- 1,500 a year: the shell of the three strong joints in a robot arm.
- Datum: the joint axis (z), from the open front face.
- The drive module enters from the front. Its Ø92 body passes a centring seat of Ø93 between z 22 and 30. Its Ø107.5 flange rests at z 22 with ten M4 screws on a 100 mm circle and two 3 mm dowels.
- A seal, Ø110 × 3.5 mm, sits in the front.
- A side branch carries the next link: axis square to z at 67 mm, mating plane 74.5 mm out, Ø98 flange, Ø76 spigot, Ø120 barrel, four 4 mm dowels at 42.5 mm radius. A clamp band needs a flat-backed flange 3 mm thick on a Ø92 neck.
- The brake starts at z 99.5 and a Ø90 board lies at z 135. A removable cap, shaped to suit, must bare both for service and ends at z 153.
- Cables run beside the motor at 51 mm radius.
- 286 N m in a hard stop; IP65.

A thin shell with a side branch, needed 1,500 times a year, justifies a permanent mould. It is gravity die cast in A356 round one sand core, then milled at the mouth, the branch and the cap seam, and painted.

The barrel is Ø120 at the front and Ø125 at the belly. The 3 mm wall leaves room for the cables at 51 mm radius. Metal thickens round the module's seat, where M4 threads run through 8 mm. Ten screws at 5 kN and 50 mm radius hold 10 × 5,000 × 0.15 × 0.05 = 375 N m by friction, above the 286 N m asked.

The cap seam is the main shape choice. The branch reaches up to z 127, so a flat seam above it would bury the brake. A seam sloping 1 in 2 lies at about z 139 over the branch and z 79 opposite, which opens the brake and board to hand tools.

The branch ends in a Ø76 bore and the band's flange.

The model, in build123d:

```python
"""Large housing. A barrel for one joint module, with a branch that sits on the neighbouring joint or tube."""

import math
from bisect import bisect
from dataclasses import dataclass
from functools import cache
from build123d import *

class Sizes:
    """A set of named sizes."""

    def __init__(self, **sizes):
        vars(self).update(sizes)


WALL = 3
SEAM_GAP = 0.5
BAND_LIP = 1
SEAM_DOWELS = (45, 135, 225, 300)  # uneven, so that a link goes on one way only
LEAD_IN, EDGE = 0.5, 0.3
PIN_SLIP = 0.05  # a dowel's sliding hole is this much over its size; two reamed holes hold their distance to +-0.05
DOWEL_D = 3
DOWEL_IN = 4.5
SEAL_W = 3.5


def family(**sizes):
    """The large or the small joints, with the stations of their seams."""
    f = Sizes(**sizes)
    f.sleeve_z = 2 * f.split_z
    f.band_z = f.sleeve_z + SEAM_GAP
    f.ring_w = -f.sleeve_z - 2 * SEAM_GAP - 2 * BAND_LIP
    return f


LARGE = family(
    name="large", d=120, groove=117, split_z=-5.5, branch_z=67, branch_x=80, length=153, seam_z=109, seam_slope=0.5,
    skin=((60, 0), (61.8, 30), (62.5, 65), (61.8, 100), (60.2, 130), (58.5, 146)), blend=(5, 9),
    flange=98, flat_t=3, coned_t=2, neck=92, spigot=76, spigot_bore=68, ledge_z=-16, seam_pin=(4, 10), dowel_r=42.5, band_m=4, band_l=16, band_x=54,
    land=100, seal=110, mouth=108, seat_z=22, seat_to=30, pilot=93, mount_pcd=100, mount_screws=10, mount_m=4, mount_l=20, clamp_z=12,
    roller=(60, 90, 13), roller_grams=300, shoulder=66, clamp_t=5.5, plate_bore=68, hub_pcd=51, hub_angles=(-12, 12), hub_m=5, hub_l=16, hub_seat=-4.5, hub_dowel_r=26.8,
    boss=44, boss_t=9, boss_pcd=33, boss_m=8, boss_l=20, boss_pin=(4, 12), boss_pin_r=16, boss_pin_in=3,
    bearing="6805", bearing_grams=22, shaft=(25, 37, 7), shaft_seal=32, shaft_bore=19, tube=(18, 14), tube_bearing=("6703", 17, 23, 4),
    brake=66, brake_pcd=56, brake_nm=2, brake_grams=270, lead_d=4, lane_r=51, flats=(), wave=2.5, board="Drive board large", board_d=90, post=8, post_top=144.4)
PITCH = {2: 0.4, 2.5: 0.45, 3: 0.5, 4: 0.7, 5: 0.8, 6: 1, 8: 1.25, 20: 1.5}
DRILL_POINT = 140
FLIP = Rot(180, 0, 0)


@dataclass(frozen=True)
class Holes:
    """Equal holes. Each place is a mouth, with +Z out of the metal."""

    kind: str  # drill, tap, ream, or sink for a mouth alone
    places: tuple
    d: float
    depth: float
    through: bool = True
    counterbore: tuple = ()  # diameter, depth
    countersink: float = 0
    pitch: float = 0

    @property
    def drill_d(self):
        return {"tap": round(self.d - self.pitch, 2), "ream": round(self.d - 0.2, 1)}.get(self.kind, self.d)

    @property
    def drill_depth(self):
        """The full diameter of the drill reaches this deep."""
        return self.depth + {"tap": 2 * self.pitch, "ream": 0.6}.get(self.kind, 0) * (not self.through)

    def seats(self):
        """Where the heads of its screws bear."""
        return [place * Pos(0, 0, -self.counterbore[1] if self.counterbore else 0) for place in self.places]


def tapped(places, m, depth, through=False, pitch=0):
    """A blind thread runs two pitches past the depth that its screw takes."""
    pitch = pitch or PITCH[m]
    return Holes("tap", tuple(places), m, depth + 2 * pitch * (not through), through, pitch=pitch)


def reamed(places, d, depth, through=False):
    return Holes("ream", tuple(places), d, depth, through)


def sliding(places, d, depth, through=False):
    """Reamed holes that slide over dowels which are pressed into the other piece."""
    return reamed(places, round(d + PIN_SLIP, 2), depth, through)


def spot(r, angle, z=0):
    return Vector(r * math.cos(math.radians(angle)), r * math.sin(math.radians(angle)), z)


def bolt_circle(count, pcd, z, start=0, way=1):
    """Places on a circle about Z, facing +Z or -Z."""
    return [Pos(spot(pcd / 2, start + 360 * k / count, z)) * (FLIP if way < 0 else Pos()) for k in range(count)]


def chamfered(points):
    """Radius and height of an outline whose points are diameter, height and perhaps a chamfer."""
    flat, out = [Vector(p[0] / 2, p[1]) for p in points], []
    for k, (point, here) in enumerate(zip(points, flat)):
        sides = (flat[k - 1], flat[(k + 1) % len(flat)])
        out += [here + (side - here).normalized() * point[2] for side in sides] if len(point) > 2 else [here]
    return [(p.X, p.Y) for p in out]


def half_section(points, frame=Pos()):
    """The sketch of a turned shape, to be revolved about the frame's Z."""
    return Face(Wire.make_polygon([(r, 0, z) for r, z in chamfered(points)])).moved(frame)


def hole_tool(h):
    """What one hole takes out of the metal, from a little above its mouth."""
    over = 2 if h.countersink or h.d >= 8 else 0.1
    if h.counterbore:
        side = [(h.counterbore[0], over), (h.counterbore[0], -h.counterbore[1]), (h.d, -h.counterbore[1])]
    elif h.countersink:
        side = [(h.countersink, over), (h.countersink, 0), (h.d, (h.d - h.countersink) / 2)]
    else:
        side = [(h.d, over)]
    point = h.drill_d / 2 / math.tan(math.radians(DRILL_POINT / 2))
    if h.through:
        side += [(h.d, -h.depth - 0.1), (0, -h.depth - 0.1)]
    elif h.kind == "sink":
        side += [(0, -h.countersink / 2)]
    elif h.kind == "drill":
        side += [(h.d, -h.depth), (0, -h.depth)]
    else:
        side += [(h.d, -h.depth), (h.drill_d, -h.depth), (h.drill_d, -h.drill_depth), (0, -h.drill_depth - point)]
    return Solid.revolve(half_section([(0, over), *side]), 360, Axis.Z)


def cut_holes(patterns):
    """Cuts each pattern of holes into the part that is being built."""
    for holes in patterns.values():
        with Locations(*holes.places):
            add(hole_tool(holes), mode=Mode.SUBTRACT)


def break_edge(d, frame):
    """Breaks the outer edge of a round end face. The frame lies on that face, with its Z into the metal."""
    along = Plane(frame)
    revolve(half_section([(d - 2 * EDGE, 0), (d + 1, 0), (d + 1, EDGE + 0.5)], frame), Axis(along.origin, along.z_dir), mode=Mode.SUBTRACT)


def branch(link):
    """The frame of the joint or tube that stands on a link's branch."""
    return Pos(link.branch_x, 0, link.branch_z) * Rot(0, 90, 0)


def sleeve_end(f):
    """The neck and the flat-backed flange in which a sleeve ends"""
    back = f.split_z - f.flat_t
    return [(f.neck, f.sleeve_z), (f.neck, back), (f.flange, back), (f.flange, f.split_z)]


def sleeve_outside(f):
    return [(0, f.sleeve_z), *sleeve_end(f), (0, f.split_z)]


def sleeve_shoulder(f, frame):
    return frame * Pos(0, 0, f.sleeve_z) * FLIP


def sleeve_bore(f, stock=0):
    """The bore that centres an output plate or a tube by its spigot"""
    mouth = [(f.spigot - 2 * stock, 0)] if stock else [(f.spigot + 2 * LEAD_IN, 0), (f.spigot + 2 * LEAD_IN, f.split_z), (f.spigot, f.split_z - LEAD_IN)]
    return [(0, 0), *mouth, (f.spigot - 2 * stock, f.ledge_z - 1), (0, f.ledge_z - 1)]


def seam_dowels(f, z, way, frame=Pos()):
    return [frame * place for angle in SEAM_DOWELS for place in bolt_circle(1, 2 * f.dowel_r, z, angle, way)]


def sleeve_holes(f, frame=Pos(), name="seam"):
    d, length = f.seam_pin
    return {f"{name} dowels": sliding(seam_dowels(f, f.split_z, 1, frame), d, length - DOWEL_IN + 0.5)}


def mouth_bore(f, stock=0):
    """The mouth of a housing: seat of the lip seal, room for the module's flange, and its pilot"""
    front = [(f.mouth - 2 * stock, -1)] if stock else [(f.seal + 2 * LEAD_IN, -1), (f.seal + 2 * LEAD_IN, 0), (f.seal, LEAD_IN), (f.seal, SEAL_W), (f.mouth, SEAL_W)]
    pilot = (f.pilot - 2 * stock, f.seat_z - stock) if stock else (f.pilot, f.seat_z, LEAD_IN)
    return [(0, -1), *front, (f.mouth - 2 * stock, f.seat_z - stock), pilot, (f.pilot - 2 * stock, f.seat_to + 1), (0, f.seat_to + 1)]


def mount_places(f, z, way=-1):
    return bolt_circle(f.mount_screws, f.mount_pcd, z, 180 / f.mount_screws, way)


def module_dowels(f, z, way=-1):
    return [place for angle in (180, 360 / f.mount_screws) for place in bolt_circle(1, f.mount_pcd, z, angle, way)]


def mouth_holes(f):
    return {"module screws": tapped(mount_places(f, f.seat_z), f.mount_m, f.seat_to - f.seat_z, through=True), "module dowels": reamed(module_dowels(f, f.seat_z), DOWEL_D, DOWEL_IN)}


def skin_curve(rows, wall=0):
    return Edge.make_spline([Vector(r - wall, 0, z) for r, z in rows])


@cache
def skin_table(rows):
    return skin_curve(rows).positions([k / 200 for k in range(201)])


def radius_at(rows, z):
    table = skin_table(rows)
    k = min(max(bisect([p.Z for p in table], z), 1), len(table) - 1)
    a, b = table[k - 1], table[k]
    return a.X + (b.X - a.X) * (z - a.Z) / (b.Z - a.Z)


def to_axis(*edges):
    """The sketch between a curve and the Z axis."""
    a, b = edges[0] @ 0, edges[-1] @ 1
    return Face(Wire([*edges, *Wire.make_polygon([b, (0, 0, b.Z), (0, 0, a.Z), a], close=False).edges()]))


def blend(link, branch_r, start, wall=0):
    """The flowing root of a branch: from a circle across it at x = start, out to a saddle just under the barrel's skin."""
    count, steps, (front, rear) = 40, 6, link.blend
    barrel_r, branch_r = radius_at(link.skin, link.branch_z) - wall, branch_r - wall
    spread = (branch_r + (front + rear) / 2) / barrel_r
    flank = min(math.asin(min(spread, 1)), math.radians(84))
    ribs = []
    for k in range(count):
        s, c = math.sin(2 * math.pi * k / count), math.cos(2 * math.pi * k / count)
        ring = Vector(start, branch_r * s, link.branch_z - branch_r * c)
        z = link.branch_z - (branch_r + (front + rear) / 2 - (rear - front) / 2 * c) * c * (1 + 0.08 * s * s)
        turn, r = spread * s + (flank - spread) * s ** 3, radius_at(link.skin, z) - wall
        corner = Vector(min((r + 0.5 - math.sin(turn) * ring.Y) / math.cos(turn), start - 2), ring.Y, ring.Z)
        ribs.append((ring, corner, spot(r - 0.25, math.degrees(turn), z)))
    loop = lambda points: Wire([Edge.make_spline(points, periodic=True, parameters=list(range(count + 1)))])
    loops = [loop([a * (1 - t) ** 2 + b * 2 * t * (1 - t) + c * t * t for a, b, c in ribs]) for t in (k / steps for k in range(steps + 1))]
    foot = loop([Vector(-4, 0.8 * p.Y, link.branch_z + 0.8 * (p.Z - link.branch_z)) for _, _, p in ribs])
    return Solid(Shell([*Shell.make_loft(loops).faces(), *Shell.make_loft([loops[-1], foot], True).faces(), Face(loops[0]), Face(foot)])).fix()


def seam_plane(f, lift=0):
    """The slanted face on which a housing carries its gasket and cap."""
    return Plane((0, 0, f.seam_z), x_dir=(1, 0, f.seam_slope), z_dir=(-f.seam_slope, 0, 1)).offset(lift)


@cache
def housing_skin(f):
    with BuildPart() as skin:
        revolve(to_axis(skin_curve(f.skin)), Axis.Z)
        add(blend(f, f.d / 2, f.branch_x + f.sleeve_z))
    return skin.part


@cache
def housing_room(f):
    """The cored room behind the module's seat"""
    with BuildPart() as room:
        revolve(to_axis(skin_curve(f.skin, WALL)), Axis.Z)
        add(blend(f, f.d / 2, f.branch_x + f.ledge_z, WALL))
        split(bisect_by=Plane.XY.offset(f.seat_to), keep=Keep.TOP)
    return room.part


def housing_holes(f):
    return {**mouth_holes(f), **sleeve_holes(f, branch(f))}


f = LARGE

across = Plane(branch(f))
with BuildPart() as housing:
    add(housing_skin(f))
    revolve(half_section(sleeve_outside(f), branch(f)), Axis(across.origin, across.z_dir))
    split(bisect_by=seam_plane(f), keep=Keep.BOTTOM)
    add(housing_room(f), mode=Mode.SUBTRACT)
    revolve(half_section(mouth_bore(f)), Axis.Z, mode=Mode.SUBTRACT)
    revolve(half_section(sleeve_bore(f), branch(f)), Axis(across.origin, across.z_dir), mode=Mode.SUBTRACT)
    for face in (Pos(), sleeve_shoulder(f, branch(f))):
        break_edge(f.d, face)
    cut_holes(housing_holes(f))

result = housing.part
```
